Each air stroke of a tape feeder ends when this peg, standing on a swinging lever, strikes the straight edge of a fixed plate and so sets how many teeth the feed will take. The lever is 1.5 mm thick and has a 3.00 mm hole, 11 mm from its pivot, with a 4 mm countersink 0.5 mm deep on the underside, where a ratchet passes 0.2 mm away; the plate reaches from 0.2 to 3.2 mm above the lever's upper face, and at the stop its edge must stand 2.5 mm from the hole's axis. Air force gives up to 57 N × 19 mm / 11 mm = 98 N at the contact, five times a second and a million times between inspections; 3,000 pegs are needed a year.

Wear on this peg would lengthen the swing, so its flank must be hard, while its tail must stay soft enough to rivet. Case-hardening steel 16MnCr5 allows both. The peg is turned from bar and hardened only above the shoulder.

- **Head:** 5 mm across, which puts the plate's edge 2.5 mm from the axis. It is 2.5 mm high with a 0.3 mm chamfer, so about 2 mm of its height meets the plate.
- **Shoulder:** 1 mm wide all round. It seats on the lever and keeps the peg upright under the blows.
- **Tail:** 3 mm, spun out to 4 mm in the countersink and flush with the underside, so the ratchet passes freely.
- **Strength:** the contact is centred about 1.2 mm above the lever. If the tail took all the bending alone, it would see 98 × 1.2 / 2.65 = 44 MPa.

CAD program (build123d, mm):

```python
"""Stop peg."""

from build123d import *

STRIP = 1.5
O = Vector(0, 0)


def polar(radius, angle, about=O):
    return about + Vector(radius, 0).rotate(Axis.Z, angle)


SPROCKET = Vector(26.5, 38)
SHUTTER_PEG, PITCH_PEG = polar(13.5, 105, SPROCKET), polar(11, -55, SPROCKET)
STOP_PEG_D = 5
PEG_TAILS, PEG_SINK = ((SHUTTER_PEG, 2), (PITCH_PEG, 3)), 0.5   # place and diameter; depth of the countersinks


def turned(start, *steps, hole=0, ends=(0.3, 0.3)):
    """A round piece along z from start: (diameter, length) steps, (diameter, length, far diameter) cones, and a chamfer at each end."""
    corners, z = [(hole / 2, start)], start
    for diameter, length, *far in steps:
        corners += [corner for corner in ((diameter / 2, z), ((far or [diameter])[0] / 2, z + length)) if corner not in corners]
        z += length
    with BuildPart() as piece:
        with BuildSketch(Plane.XZ) as section:
            Polygon(*corners, (hole / 2, z), align=None)
            for corner, size in zip((corners[1], corners[-1]), ends):
                if size:
                    chamfer(section.vertices().sort_by_distance(corner)[0], size)
        revolve(axis=Axis.Z)
    return piece.part


d = STOP_PEG_D
tail = PEG_TAILS[1][1]

result = turned(-STRIP, (tail + 2 * PEG_SINK, PEG_SINK, tail), (tail, STRIP - PEG_SINK), (d, 2.5), ends=(0, 0.3))
```
